Please design the chamber lining for a benchtop centrifuge. It surrounds the rotor, catches spilled blood and is wiped with 70% ethanol by gloved staff.

Heights count from the tops of three posts that carry it. They stand at 145 mm radius, 120° apart, with M5 threads. The motor, 120 mm across, rises through the floor and sways on rubber; a rubber sleeve closes the gap and grips the edge of a 136 mm round opening. From the deck above, a rubber skirt 405 mm across hangs down to 146 mm and must seal against the lining's inside. The deck's underside is at 157 mm, and the lining is dropped in through its 416 mm opening.

Swinging buckets reach a radius of 197 mm and come down to 9 mm. A separate steel ring outside, 436 mm in inner diameter, stops broken parts.

We make 1,000 a year and will not buy large press tools.

A round, open bowl can be spun over a former, which avoids the large press tool that deep drawing would need. I use stainless 304, polished, because it stands blood and ethanol. As the outer ring stops broken parts, 1 mm sheet is enough.

The inside is 404 mm across. That squeezes the rubber skirt by 0.5 mm all round and leaves about 5 mm beside the buckets as they swing. The wall rises to 155 mm, so it overlaps the skirt by 9 mm and stays 2 mm below the deck. Its edge is plain: at 406 mm outside, the bowl passes the deck's opening with 5 mm to spare on each side.

Floor and wall meet in a 25 mm inside radius, which suits spinning and leaves no corner that a cloth cannot reach. The floor is flat where the posts stand, and 8 mm below the lowest point of the buckets.

It has the 136 mm opening for the sleeve and three 5.5 mm holes for M5 screws with sealing washers.

The model, in CadQuery:

```python
"""Bowl. The posts' tops, from which the brief counts heights, are at z = 114."""

import cadquery as cq

BOWL_R = 202
BOWL_T = 1
BOWL_FLOOR = 114
BOWL_TOP = 269
BOWL_CORNER = 25
BOWL_HOLE = 68
POSTS = cq.Workplane("XY").polarArray(145, 0, 360, 3)

t, r = BOWL_T, BOWL_R
bowl = (
    cq.Workplane("XZ")
    .moveTo(BOWL_HOLE, BOWL_FLOOR)
    .lineTo(r - BOWL_CORNER, BOWL_FLOOR)
    .tangentArcPoint((r + t, BOWL_FLOOR + t + BOWL_CORNER), relative=False)
    .lineTo(r + t, BOWL_TOP)
    .lineTo(r, BOWL_TOP)
    .lineTo(r, BOWL_FLOOR + t + BOWL_CORNER)
    .tangentArcPoint((r - BOWL_CORNER, BOWL_FLOOR + t), relative=False)
    .lineTo(BOWL_HOLE, BOWL_FLOOR + t)
    .close()
    .revolve(360, (0, 0, 0), (0, 1, 0))
    .cut(POSTS.circle(5.5 / 2).extrude(BOWL_TOP))
)

result = bowl
```
